- The top plate of a rotating carrier. It holds a hollow gear reducer that swings a robot arm, and the end stops for that swing.
- Datum: main axis, top face. The reducer's Ø90 body hangs through; its Ø115 flange, 9 mm thick, rests on top, with twelve M4 x 16 screws at 51 mm radius.
- Four spacers stand below at 66 mm radius, at 45° and every 90° on, with Ø9.96 spigots 2.5 mm long. An M5 cap screw comes down through each.
- Two stop posts at 66 mm radius, at 0.9° and 121.1°: M6 studs 10 mm long, with hexagons 13 mm across flats. Each carries a Ø20 buffer, which begins 10 mm above the plate.
- A slotted sensor at 245°: two M3 screws 70 mm out, 9.5 mm to either side of that line.
- 40 N m about the axis; about 610 N on a stop post if it takes all of that.
- Fixed uprights 94 mm from the axis.
- Yearly need: 150.

All the neighbours meet this part on two parallel faces, so it is a flat ring milled from 6061 plate and anodised.

The Ø90 bore is the reducer's register and is finished with the four Ø10 spacer seats, because together they put the reducer on the carrier's axis. The seats are 3 mm deep for 2.5 mm spigots, so the spacers' shoulders carry the plate.

Thickness follows from the threads. The posts' studs need 10 mm and the reducer screws reach 7 mm in, so I make it 12 mm and run every thread right through. The outside is Ø150: the corners of a post's hexagon reach 73.5 mm from the axis and stay on the plate, and 19 mm remains to the uprights.

The posts' hexagons, the sensor and the M5 screw heads all fit in the band outside the reducer's flange, so no bracket is needed. The buffers reach 1.5 mm in over the flange, and clear its top by 1 mm.

The model, in FreeCAD:

```python
"""Carrier head."""

import math

import FreeCAD as App
import Part
from FreeCAD import Vector

CLEAR = {3: 3.4, 4: 4.5, 5: 5.5, 6: 6.6, 8: 9}
LEAD_IN = 0.5
REDUCER_BODY = 90
REDUCER_BOLT_R, REDUCER_BOLTS = 51, 12
CARRIER_D = 150
CARRIER_HEAD_T = 12
PILLAR_R = 66
REGISTER_D, REGISTER_H = 10, 2.5  # bore of the spacers' seats, and length of the spigots in them
REACH_RANGE = (-4, 86)
OVERTRAVEL = 2
STOP_R = 66
BUFFER_D = 20
DOG_W = 10
STOP_THREAD = 6
REACH_DOG_ANGLE = 20
STOP_ANGLE = OVERTRAVEL + math.degrees(math.asin((BUFFER_D + DOG_W) / 2 / STOP_R))
REACH_STOPS = (REACH_DOG_ANGLE + REACH_RANGE[0] - STOP_ANGLE, REACH_DOG_ANGLE + REACH_RANGE[1] + STOP_ANGLE)
REACH_HOME_ANGLE = 245
REACH_FLAG_R = 67
HOME_SCREWS = [(3, -9.5), (3, 9.5)]


def polar(r, angle):
    return Vector(r * math.cos(math.radians(angle)), r * math.sin(math.radians(angle)), 0)


def circle_of(r, count, start=0):
    return [polar(r, start + 360 * k / count) for k in range(count)]


def drill(body, places, d, depth):
    """Holes from the underside, z = 0, upwards."""
    return body.cut([Part.makeCylinder(d / 2, depth, p) for p in places])


def lead_in(body, places, d, size=LEAD_IN):
    return body.cut([Part.makeCone(d / 2 + size, d / 2, size, p) for p in places])


def seat(body, places, d, depth):
    """A bored or reamed hole with a lead-in."""
    return lead_in(drill(body, places, d, depth), places, d)


PILLARS = circle_of(PILLAR_R, 4, 45)
REDUCER_SCREWS = circle_of(REDUCER_BOLT_R, REDUCER_BOLTS)
REACH_HOME = App.Rotation(Vector(0, 0, 1), REACH_HOME_ANGLE)

t = CARRIER_HEAD_T
head = Part.makeCylinder(CARRIER_D / 2, t).cut(Part.makeCylinder(REDUCER_BODY / 2, t))
head = head.makeChamfer(0.5, [e for e in head.Edges if isinstance(e.Curve, Part.Circle)])
head = drill(head, PILLARS, CLEAR[5], t)
head = seat(head, PILLARS, REGISTER_D, REGISTER_H + 0.5)
head = drill(head, REDUCER_SCREWS, 4, t)  # M4
head = drill(head, [polar(STOP_R, angle) for angle in REACH_STOPS], STOP_THREAD, t)  # M6
head = drill(head, [REACH_HOME.multVec(Vector(REACH_FLAG_R + x, y, 0)) for x, y in HOME_SCREWS], 3, t)  # M3

result = head
Part.show(result)
```
